Sixty a year, two to a machine: a member along each side of a turning fabric table. It joins four steel cross tubes, 38.1 wide, and lies on top of them. Measured along it from the middle, they are at -612, -78, 78 and 612.

A post stands on its top face at -30, on a steel foot 104 long and 25.4 wide, held by M6 bolts at -70 and +10 with nuts below. The front bolt also passes through the cross tube. The cloth pulls the post with 50 N along the member, 670 above it. Two steel hinges, each 460 long, are fixed to the outer side at -325 and +325 and carry a folding plywood leaf. M5 fixing points are wanted on top at -545, -425, 215 and 335.

The deck's edge lies alongside, so keep within 30 mm of width.

Everything this member meets is steel and much of it is welded, so I saw it from S235 square tube, 25.4 x 25.4 with a 2.4 mm wall. At 1,262 mm it ends within a hair of the outer cross tubes' edges, and its flat sides take the hinges and the post's foot without packing.

The post is the real load. 50 N at 0.67 m is 33 N m, and over bolts 80 mm apart that is about 420 N in one or the other. To stay tight under a pull that comes and goes, an M6 bolt is drawn up to several kN, which would dent the thin walls. So each bolt hole is opened to 10.5 mm from below, through the lower wall only, for a spacer sleeve. The sleeve stands under the top wall, which keeps a 6.6 mm hole, and the clamping force passes down the sleeve.

The four M5 holes are tapped straight into the top wall. That is only three threads, enough for light fixings.

CAD program (CadQuery, mm):

```python
"""Side rail."""

import cadquery as cq

T25 = 25.4
LIGHT_WALL = 2.4
CLEAR = {3: 3.4, 4: 4.5, 5: 5.5, 6: 6.6, 8: 9, 10: 11, 12: 13.5}
SLEEVE = {5: 8, 6: 10, 8: 12, 10: 16}  # sleeves keep through bolts from crushing a tube
SIDE_RAIL_L = 1262
RAIL_SCREWS = (-545, -425, 215, 335)
UPRIGHT_Y = -30
UPRIGHT_BOLTS = (-40, 40)


def drill(z, spots, d, depth):
    """Holes along Z from height z; a negative depth drills downwards."""
    return cq.Workplane("XY", origin=(0, 0, z)).pushPoints(spots).circle(d / 2).extrude(depth)


def sleeved(z, spots, m, width, wall):
    """Bolt holes across a tube: a sleeve passes the near wall and stands on the far one."""
    bolts = drill(z, spots, CLEAR[m], width)
    sleeves = drill(z, spots, SLEEVE[m] + 0.5, width - wall - 1)
    return bolts.union(sleeves)


def box_tube(w, h, length, wall):
    outer = cq.Workplane("XY").box(w, length, h).edges("|Y").fillet(1.25 * wall)
    inner = (
        cq.Workplane("XY")
        .box(w - 2 * wall, length, h - 2 * wall)
        .edges("|Y")
        .fillet(0.25 * wall)
    )
    return outer.cut(inner)


upright_spots = [(0, UPRIGHT_Y + y) for y in UPRIGHT_BOLTS]
screw_spots = [(0, y) for y in RAIL_SCREWS]

rail = (
    box_tube(T25, T25, SIDE_RAIL_L, LIGHT_WALL)
    .cut(sleeved(-T25 / 2, upright_spots, 6, T25, LIGHT_WALL))
    .cut(drill(T25 / 2, screw_spots, 5, -LIGHT_WALL))
)

result = rail
```
